This part carries a robot's forearm on the output of its elbow reducer. Peak torque is 204 N m. Heights are from the reducer's output face, positive toward the forearm.

- Reducer: a centring bore of 40 mm, 3 mm deep, and sixteen M4 threads, 8 mm deep, on a 57 mm circle. The screws go in from the forearm's side.
- The fixed joint housing, 120 mm across, ends at −1. The part turns in front of it and must not touch.
- Forearm socket: bore 104 mm, from 3 to 16. Twelve radial M4 countersunk screws pass its 6.25 mm wall at height 9, the first at 15°.
- A rubber ring with a 114 mm bore lies round the rim, against the socket's end.
- A cable tube comes through the reducer. Its 25 mm end is bonded in, and its shoulder must rest at −2.5.
- 150 a year, inside a closed arm.

Two centrings have to share one axis: the reducer's bore and the forearm's socket. Turning from 6061 bar in two chuckings gives both, and the screw holes are then drilled in a jig.

A hub of 39.97 mm, 2.5 mm high, enters the reducer. Its end face is also the stop for the cable tube, which is bonded in a 25.05 mm bore. The web under the sixteen screws is 6 mm thick. At 204 N m each screw would see 204/0.0285/16 = 447 N across it, even without friction between the faces.

The spigot is 103.94 mm across and 12 mm long. Its wall of 8 mm offers the radial M4 screws up to two diameters of thread. The 88 mm opening inside lets a driver reach the reducer's screws.

The rim is 114 mm across and 3 mm thick. It carries the rubber ring and stays 1 mm clear of the housing.

The part in FreeCAD (millimetres):

```python
"""Medium output flange. The brief's height 0 is z = -67 here, and its heights grow toward -z."""

import math
import FreeCAD as App
import Part
from FreeCAD import Vector

CLEAR = {2: 2.4, 3: 3.4, 4: 4.5, 5: 5.5, 6: 6.6, 8: 9, 10: 11}  # clearance holes, ISO 273
LEAD_IN = 0.5
SLIP = 0.06  # play of a pilot, taken off the shaft
PILOT_PLAY = 0.03  # play of the three pilots on a reducer, whose own sizes are h6 and H7; ours are held to JS7 and js7
BOND = 0.05  # play of a bonded seat

# A spigot in a socket, held by a ring of radial countersunk screws under a band.
seam_bore = 104
seam_inside = 88  # of the spigot
seam_width = 11
seam_count = 12
seam_m = 4
seam_row = seam_m + 2  # From the socket's end to the screws.
seam_spigot = seam_width + 1

# The reducer's output: bolt circle, pilot bore
output_circle = 57
output_bore = 40
reducer_m = 4  # flange and output screws
output_screws = 16

OUTPUT_PILOT = 3
RUN_GAP = 1  # between a housing's mouth and the flange that turns before it

# z is the joint's axis, 0 at the side port, which points along +x; the output looks down, the cap up.
d = 120
mouth = -66  # z of the housing's open end
slide = 4  # width of the dark ring at the mouth
web_t = 6  # of the output flange
tube_d = 25  # the cable tube's journals

face = mouth - RUN_GAP  # the reducer's output face
shoulder = mouth - slide  # where the next socket ends


def polar(radius, angle, z=0):
    return Vector(radius * math.cos(math.radians(angle)), radius * math.sin(math.radians(angle)), z)


def evenly(count, start=0):
    return [start + 360 * k / count for k in range(count)]


def spigot_line():
    """Radius and z round the spigot for that socket, from its shoulder to the edge of its bore."""
    r = (seam_bore - SLIP) / 2
    return [(x, shoulder - back) for x, back in ((r, 0), (r, seam_spigot - LEAD_IN), (r - LEAD_IN, seam_spigot), (seam_inside / 2, seam_spigot))]


flange_rim = d - 6
flange_pilot = output_bore - PILOT_PLAY


def output_flange_section():
    hub, bore, web = flange_pilot / 2, (tube_d + BOND) / 2, face - web_t
    top = face + OUTPUT_PILOT - LEAD_IN
    return [
        (flange_rim / 2, shoulder),
        *spigot_line(),
        (seam_inside / 2, web),
        (bore + LEAD_IN, web),
        (bore, web + LEAD_IN),
        (bore, top - LEAD_IN),
        (bore + LEAD_IN, top),
        (hub - LEAD_IN, top),
        (hub, top - LEAD_IN),
        (hub, face),
        (flange_rim / 2, face),
    ]


points = [Vector(x, 0, z) for x, z in output_flange_section()]
section = Part.Face(Part.makePolygon(points + [points[0]]))
flange = section.revolve(Vector(0, 0, 0), Vector(0, 0, 1), 360)

holes = []
for angle in evenly(output_screws):
    base = polar(output_circle / 2, angle, face - web_t - 1)
    holes.append(Part.makeCylinder(CLEAR[reducer_m] / 2, web_t + 2, base))

for angle in evenly(seam_count, 180 / seam_count):
    base = polar(seam_bore / 2, angle, shoulder - seam_row)
    holes.append(Part.makeCylinder(seam_m / 2, (seam_bore - seam_inside) / 2 + 1, base, polar(-1, angle)))

result = flange.cut(holes)
Part.show(result)
```
